- Carries one leg of a toy robot on the torso. The leg and a parallel link behind it swing ±10°.
- Datum: hip pin axis at the robot's middle plane; distances run outward. The link's axis is 20 mm behind.
- Torso: two shells close round the block, at a seam 11 mm behind the hip pin's axis. Their wall, 22.3 to 24 mm out, has a 10 mm round-ended notch from the seam to each axis; a rib at 5.7 to 7 mm has the same notches at 9.3 mm, and ends 7 mm above the axes.
- The other leg's block starts at the middle plane.
- Hip pin: 5 mm, with a 4.4 x 13 mm tail knurled to 4.7. Its inner end is at 2.5 mm, and it must stay fast.
- Link pin: 3 mm, fast, from 30 mm outward. The link's near face is at 39.4 mm.
- Leg: near face at 24.5 mm, with a curved slot 10.3 mm wide whose ends limit the swing.
- Two 0.9 mm wires pass outward between the axes.
- Worst load: 6.8 N m sideways from the foot.
- 200,000 a year.

The sideways load sets the length. Wall and rib are about 17 mm apart, so 6.8 N m puts some 400 N on each, or 35 MPa on the rib's edge for a push outward. That is close to what ABS bears, so the tube has to reach right in to the rib, and the pin sits 21.8 mm deep in it. A pull inward still overloads the low part of the rib above the tubes, and many times over: it is about 2.4 mm high, and 400 N at 4.7 mm from its root needs 16 mm to stay at 35 MPa. The torso has to give the rib that height before either piece is made, and the battery, which stands just above it, has to make way.

Two tubes, joined by a 1.7 mm web, fill the round ends of the torso's notches. A flange just inside the wall stops the block from being pulled out, and the opposite block stops it from moving in. The rear tube runs on through the leg as a post, tapers to 7 mm and holds the link pin; its sides meet the ends of the slot.

It is moulded in ABS, with the rear tube cored out to keep its walls near 2 mm. The bores are 0.05 mm under size where they grip the plain 5 mm and 3 mm pins; the knurl on the tail bites 0.08 to 0.35 mm into its drafted bore. Wire notches above and below the web let the same piece serve both legs.

CAD program (OpenSCAD, mm):

```openscad
// Hip block. A tube that grips the hip pin, and a post that grips the link's pin. Z runs outward from the robot's middle, where the two blocks meet. X runs forward from the torso's seam: the hip pin's axis is at 11, the link's at -9.

$fn = 96;
eps = 0.01;

WALL = 1.7;
DRAFT = 0.6;  // web, bores, and the tubes outside the flange
PRESS_LAND = 2.5;
FOOT_X = 41;
PIVOT_Y = 11;  // the body's weight stands between leg and link, and seats the pins of both
LINK_Y = -9;
THIGH_INNER_X = 24.5;
LINK_OFFSET = PIVOT_Y - LINK_Y;
LINK_THICK = 3.2;
PIN_D = 3;
RUNNING = 0.2;
BUSH_PRESS = 0.05;
LINK_PIN_X = 30;
HIP_PIN_D = 5;
HIP_PIN_X = 2.5;
HIP_TAIL_D = 4.4;
HIP_TAIL = 13;
POST_NECK_X = 27;
POST_TIP_D = 7;
HIP_TUBE_D = 10;
HIP_TUBE_CORE = 5.8;
HIP_TUBE_TAPER = 1.5;
HIP_FLANGE_X = 22;
HIP_FLANGE = 1.8;
HIP_FLANGE_HALF = 6.8;
HIP_FLANGE_TAPER = 1.5;
HIP_WIRE_WAY = 2.6;
HIP_RIB_X = 5.7;

function hip_tube_d(x) =
    HIP_TUBE_D - 2 * max(tan(DRAFT) * (x - HIP_FLANGE_X), tan(HIP_TUBE_TAPER) * (HIP_FLANGE_X - HIP_FLANGE - x), 0);

HIP_END_X = THIGH_INNER_X - RUNNING;
POST_END_X = FOOT_X - LINK_THICK / 2 - RUNNING;
POST_CORE_X = LINK_PIN_X - WALL;
HIP_STEP_X = HIP_PIN_X + HIP_TAIL;

back = HIP_FLANGE_X - HIP_FLANGE;
middle = (PIVOT_Y + LINK_Y) / 2;
hip_at = [PIVOT_Y, 0];
post_at = [LINK_Y, 0];

// A round boss or pin: the diameter holds at its tip, and grows toward its root.
module post(at, diameter, tip, root, draft = DRAFT) {
    length = abs(root - tip);
    tip_r = diameter / 2;
    root_r = tip_r + length * tan(draft);
    translate([at[0], at[1], min(tip, root)])
        cylinder(h = length, r1 = tip < root ? tip_r : root_r, r2 = tip < root ? root_r : tip_r);
}

// The chamfer at the mouth of a bore that runs down from there.
module lead_in(at, diameter, mouth, size) {
    translate([at[0], at[1], mouth - size - 0.2])
        cylinder(h = size + 0.3, r1 = diameter / 2 - 0.2, r2 = diameter / 2 + size + 0.1);
}

// A bore that grips a pin: a plain land at its floor, drafted from there to its lead-in.
module press_bore(at, diameter, mouth, floor_z) {
    land = floor_z + PRESS_LAND;
    post(at, diameter, floor_z, land + eps, 0);
    post(at, diameter, land, mouth + 0.05);
    lead_in(at, diameter + 2 * (mouth - land) * tan(DRAFT), mouth, 0.4);
}

// A rounded block whose sides lean outward by draft as they rise.
module rounded_block(x, y, radius, height, draft) {
    hull()
        for (i = [-1, 1], j = [-1, 1])
            translate([i * (x / 2 - radius), j * (y / 2 - radius), 0])
                cylinder(h = height, r1 = radius, r2 = radius + height * tan(draft));
}

module flange() {
    slot_r = (HIP_TUBE_D + 0.6) / 2;
    translate([middle, 0, back])
        difference() {
            union() {
                hull()
                    for (i = [-1, 1])
                        translate([i * LINK_OFFSET / 2, 0, 0])
                            cylinder(h = HIP_FLANGE, r1 = slot_r, r2 = slot_r - HIP_FLANGE * tan(HIP_FLANGE_TAPER));
                rounded_block(LINK_OFFSET, 2 * HIP_FLANGE_HALF, 2, HIP_FLANGE, -HIP_FLANGE_TAPER);
            }
            // the wires are laid into one of these notches
            for (j = [-1, 1])
                translate([0, j * (2 * HIP_FLANGE_HALF + WALL + 0.2) / 2, -eps])
                    rounded_block(HIP_WIRE_WAY, 2 * HIP_FLANGE_HALF, 0.6, HIP_FLANGE + 2 * eps, HIP_FLANGE_TAPER);
        }
}

module web() {
    height = back + eps - (HIP_RIB_X - 2);
    inset = height * tan(DRAFT);
    translate([middle, 0, back + eps])
        mirror([0, 0, 1])
            linear_extrude(height = height, scale = [1 - 2 * inset / LINK_OFFSET, 1 - 2 * inset / WALL])
                square([LINK_OFFSET, WALL], center = true);
}

difference() {
    union() {
        flange();
        web();
        for (at = [hip_at, post_at])
            post(at, hip_tube_d(0.1), 0.1, back + eps, HIP_TUBE_TAPER);
        post(hip_at, hip_tube_d(HIP_END_X), HIP_END_X, HIP_FLANGE_X - eps);
        hull() {
            post(post_at, hip_tube_d(POST_NECK_X), POST_NECK_X, HIP_FLANGE_X - eps);
            post(post_at, POST_TIP_D, POST_END_X, POST_END_X - eps, 0);
        }
    }
    press_bore(hip_at, HIP_PIN_D - BUSH_PRESS, HIP_END_X, HIP_STEP_X);
    post(hip_at, HIP_TAIL_D - BUSH_PRESS, HIP_PIN_X, HIP_STEP_X + eps);
    post(post_at, HIP_TUBE_CORE, 0, POST_CORE_X, -DRAFT);
    press_bore(post_at, PIN_D - BUSH_PRESS, POST_END_X, LINK_PIN_X);
}
```
